- In a robot joint, this passes the gear's torque on to the output: 113 Nm repeated, 191 Nm in a collision. z counts from the output seam inward.
- Main bearing: inner ring 40 bore, z 7.3 to 17.3, then a friction shim 0.15 thick, up to Ø45.
- The output flange enters the same ring and ends at z 10.2. Its eight M4 × 20 screws on Ø33, from 0°, reach z 18.5 and pull with 40 kN together; they must clamp the ring. Two Ø3 dowels on Ø34, at 22.5° and 202.5°, slide into it.
- Gear cup: boss Ø32, bore 16, face at z 19.5 with a 0.15 shim before it; eight M5 on Ø24 from 22.5°, which reach down to z 11.5.
- A cable tube, Ø16.02, is pressed through the middle and centres the cup.
- Greased, closed space. 900 a year.

Sixteen threads, two dowels and two fits share a ring 8.85 mm high, so the material has to be strong. The collar that pulls on the bearing's ring is only 1.9 mm thick: 40 000 N / (π × 40 × 1.9) = 168 MPa in shear. I use heat-treated 42CrMo4, turned from bar.

The journal, Ø40.01, is a light press in the bearing, and the Ø16 bore takes the cable tube. Both are ground, because the cup's run-out depends on them.

The front face is at z 10.5 and leaves 0.3 mm to the output flange, so the screws clamp the inner ring. The back, at z 19.35, leaves exactly the shim's room. Both circles of threads go right through. Turned half a step apart, M4 and M5 keep 2.6 mm of steel between them. The dowels are pressed in here and slide in the flange.

The model, in build123d:

```python
"""Large output hub."""

import math
from collections import namedtuple
from types import SimpleNamespace
from build123d import *

PRESS = 0.01  # on the journals of main and motor bearings and in the front bearing's seat; twice that on a cable tube
PINCH = 0.3  # left open beside an inner ring, so that the screws clamp it even when it is 0.075 narrow and both depths are 0.05 off
FRICTION_SHIM = 0.15  # on both faces of the main bearing's inner ring, and under the cup
EDGE = 0.4  # broken edge and lead-in
TAP_DRILL = {2: 1.6, 2.5: 2.05, 3: 2.5, 4: 3.3, 5: 4.2, 6: 5}
DOWEL_D = 3
DOWEL_L = 8
DOWEL_HOLE = 4.5
TIGHT = DOWEL_D - 0.02
Screws = namedtuple("Screws", "m length pcd count first")  # a circle of screws; first: the angle of the first
Holes = namedtuple("Holes", "name places z up d depth kind extra mouth", defaults=("drill", None, 0))  # up: the way their mouths look; mouth: its chamfer
NECK_STEP = 0.5
SEAL_H = 2
MAIN_Z, MAIN_W = 7.3, 10
HUB_Z, CUP_Z, HUB_COLLAR = 10.5, 19.5, 5
HUB_SHOULDER = MAIN_Z + MAIN_W + FRICTION_SHIM
HUB_TOP = CUP_Z - FRICTION_SHIM
COVER_PILOT = 4
COVER_T = 7
SPLINE_GRIP = 11.3
CLIP_LAND = 1.1
CLIP_GROOVE = 0.7
CAM_PILOT = 3
SEAL_COLLAR = 7
FRONT_W = 7
COLLAR = 1.7
REAR_LIP = 1
WASHER_GAP = 0.5
WINDING_GAP = 1
BRAKE_RECESS = 1
BRAKE_T = 13
ENCODER_GAP, MOTOR_RING_T, HEAD_T, OUTPUT_RING_T, FOOT_OF_HEAD = 0.5, 2.5, 4, 2, 4.8
RIM_LAND = 1.2
PILLARS = Screws(2.5, 26, 55, 3, 60)


class Size(SimpleNamespace):
    """One joint size, with the heights of its stack worked out from the output to the cap."""

    def __init__(s, **sizes):
        super().__init__(**sizes)
        s.rim_z, s.gasket = s.length - s.cap_h, s.d - 2 * RIM_LAND
        s.neck_d, s.seal = s.d - NECK_STEP, s.spigot + 2 * SEAL_H
        s.neck = Pos(s.neck_len, 0, s.neck_z) * Rot(0, 90, 0)
        s.access = s.flange_screws._replace(first=s.access_angle)
        s.clamp_z = CUP_Z + s.boss_t
        s.cover_z = s.ring_z + s.ring_w
        s.can_z = s.cover_z + COVER_T
        s.ring_seat = s.ring_z + SPLINE_GRIP
        s.recess_z = s.cover_z + COVER_PILOT + PINCH
        s.front_z = s.recess_z + CLIP_LAND + CLIP_GROOVE
        s.shaft_z = s.front_z - CAM_PILOT
        s.cam_z = s.ring_z - 0.5
        s.track_z = s.cam_z - SEAL_COLLAR
        s.rotor_z = s.front_z + FRONT_W + COLLAR
        s.winding_z = s.rotor_z + s.stack + s.end_turn
        s.floor_z = s.winding_z + WINDING_GAP
        s.brake_z = s.floor_z + s.floor
        s.rear_z = s.brake_z - REAR_LIP - WASHER_GAP - s.rear[2]
        s.can_top = s.brake_z + BRAKE_RECESS
        s.encoder_z = s.brake_z + BRAKE_T + ENCODER_GAP
        s.shaft_top = s.encoder_z + MOTOR_RING_T
        s.head_z, s.head = s.shaft_top + ENCODER_GAP, s.brake_screws.pcd + FOOT_OF_HEAD
        s.tube_top = s.head_z + HEAD_T + ENCODER_GAP + OUTPUT_RING_T
        s.board_z = s.can_top + PILLARS.length


LARGE = Size(
    name="Large", d=90, length=136, cap_h=22, cap_flat=77, cap_bevel=3.5, neck_z=58, neck_len=58, cap_screws=Screws(3, 25, 82, 4, 20),
    spigot=83, neck_hole=54, flange_screws=Screws(3, 14, 76, 12, 10), link_screws=Screws(4, 20, 64, 8, 22.5), access_d=6.5, access_angle=5,
    mouth=84.5, gear_seat=72, rim=75, mouth_screws=Screws(3, 16, 78, 12, 15.5), bearing_screws=Screws(2.5, 8, 78, 3, 25), mouth_dowel=55,
    main=(40, 65), hub_screws=Screws(4, 20, 33, 8, 0), hub_pins=Screws(DOWEL_D, DOWEL_L, 34, 2, 22.5),
    gear=20, ratio=120, boss=32, boss_bore=16, boss_t=3, clamp=34, cup=51, ring=70, ring_pilot=54, ring_z=41, ring_w=7.5,  # cup set size 20
    cup_screws=Screws(5, 14, 24, 8, 22.5), ring_screws=Screws(3, 20, 62, 12, 0), cam_screws=Screws(2.5, 16, 19.5, 4, 45),
    stator=60, stator_bore=38, stack=22, end_turn=4, winding_bore=44, rotor_seat=24, lead_r=26.5,
    shaft_bore=14, front=(25, 37, 7), rear=(20, 32, 7), square=18, journal=17,
    tube=13, tube_bore=11, tube_seal=26, tail=(12, 18, HEAD_T), bunch=3.2, grip=4, pairs=2,
    can=70, floor=6.5, can_screws=Screws(3, 45, 65, 4, 45), brake=50, brake_screws=Screws(2.5, 25, 44, 3, 60),
    rated=64, peak=113, speed=150)  # the gear's limits for mean and repeated peak torque; the motor gives 0.95 x 120 x 0.7 = 80


def outline(corners):
    """The (radius, z) points of a turned section from its corners (diameter, z, chamfer)."""
    points, out = [Vector(c[0] / 2, c[1]) for c in corners], []
    for k, corner in enumerate(corners):
        here, sides = points[k], (points[k - 1], points[(k + 1) % len(points)])
        out += [here + (side - here).normalized() * corner[2] for side in sides] if corner[2:] else [here]
    return [(p.X, p.Y) for p in out]


def section(corners, plane=Plane.XZ):
    with BuildSketch(plane) as sketch:
        Polygon(*outline(corners), align=None)
    return sketch.sketch


def polar(radius, angle):
    return radius * math.cos(math.radians(angle)), radius * math.sin(math.radians(angle))


def places(circle):
    return [polar(circle.pcd / 2, circle.first + 360 * k / circle.count) for k in range(circle.count)]


def tapped_through(name, circle, z, up, thickness):
    return Holes(name, places(circle), z, up, circle.m, thickness, "tap")


def reamed(name, spots, z, up, d, depth=DOWEL_HOLE):
    return Holes(name, spots, z, up, d, depth, "ream", (round(d) - 0.2, depth + 0.6))


def drill(groups, face=Location()):
    """Cuts groups of holes into the piece that is being built."""
    for h in groups:
        steps = [(h.d, h.depth)]
        if h.extra:
            steps.append((TAP_DRILL[h.d], h.extra) if h.kind == "tap" else h.extra)
        with Locations(*[face * Pos(x, y, h.z) * Rot(90 - 90 * h.up, 0, 0) for x, y in h.places]):
            for d, depth in steps:
                Cylinder(d / 2, depth, align=(Align.CENTER, Align.CENTER, Align.MAX), mode=Mode.SUBTRACT)
            if h.mouth:
                Cone(0, h.d / 2 + h.mouth, h.d / 2 + h.mouth, align=(Align.CENTER, Align.CENTER, Align.MAX), mode=Mode.SUBTRACT)


def race(s):
    """The shoulder that bears on the main bearing's inner ring, and the relief that clears that ring."""
    return s.main[0] + HUB_COLLAR, s.main[1] - 9


def hub_section(s, stock=0):
    """Journal and bore are ground."""
    bore, journal, collar = s.boss_bore - 2 * stock, s.main[0] + PRESS + 2 * stock, race(s)[0]
    return [(bore, HUB_Z, EDGE), (journal, HUB_Z, EDGE), (journal, HUB_SHOULDER), (collar, HUB_SHOULDER), (collar, HUB_TOP, EDGE), (bore, HUB_TOP, EDGE)]


def hub_holes(s):
    return [*(tapped_through(what + " screws", getattr(s, what + "_screws"), HUB_TOP, 1, HUB_TOP - HUB_Z) for what in ("hub", "cup")), reamed("hub dowels", places(s.hub_pins), HUB_Z, -1, TIGHT)]


L = LARGE
s = L
corners = hub_section(s)
holes = hub_holes(s)

with BuildPart() as piece:
    revolve(section(corners), Axis.Z)
    drill(holes)

result = piece.part
```
